When a bolted door is pushed, the bolt's flat bar sinks on to a thin arched spring. We need a solid rest beneath, so that the spring isn't crushed. It sits in the middle of a steel base; take the centre of the base's top face as datum.

The base is 6.35 mm thick, with a 3.9 mm hole right through and the door behind it. The spring's crown has its underside 1.8 mm above the datum and curves down to both sides at a radius of 24 mm. The strip is 0.2 mm thick and the bar lies on it. At rest the spring must stay clear of the rest; under load the bar may sink 0.5 mm at most. The load is 2.6 kN straight down, with no side load. It is hidden, indoors and greased nearby. Two go in each bolt: 60,000 a year.

This is a headed pin, so at 60,000 a year it is cold-headed from C10C wire in one blow and zinc-plated.

The head is 1.4 mm high, which leaves 0.4 mm under the crown: clear at rest, and inside the 0.5 mm allowed. It is flat, because the bar is flat. At 7 mm across, less a 0.4 mm edge radius, it bears on a 6.2 mm circle: 2,600 / 30.2 = 86 MPa. At the rim of that flat the arch has dropped 0.2 mm, so 0.2 mm of gap is left there. The radius keeps a sharp edge off the spring strip.

The shank only locates the head. It is 4 mm across, knurled to bite the 3.9 mm hole, with a 0.3 mm lead-in. At 6 mm long it ends 0.35 mm short of the door.

The part in CadQuery (millimetres):

```python
"""Support rivet. Its flat head bears the bar when the door is pushed, and ends the arched spring's travel. Origin: under the head."""

import cadquery as cq

LEAD_IN = 0.3
RIVET_D = 4
RIVET_L = 6
RIVET_HEAD_D, RIVET_HEAD_H, RIVET_EDGE_R = 7, 1.4, 0.4

head = (
    cq.Workplane("XY")
    .circle(RIVET_HEAD_D / 2)
    .extrude(RIVET_HEAD_H)
    .faces(">Z")
    .edges()
    .fillet(RIVET_EDGE_R)
)
shank = (
    cq.Workplane("XY")
    .circle(RIVET_D / 2)
    .extrude(-RIVET_L)
    .faces("<Z")
    .edges()
    .chamfer(LEAD_IN)
)

result = head.union(shank)
```
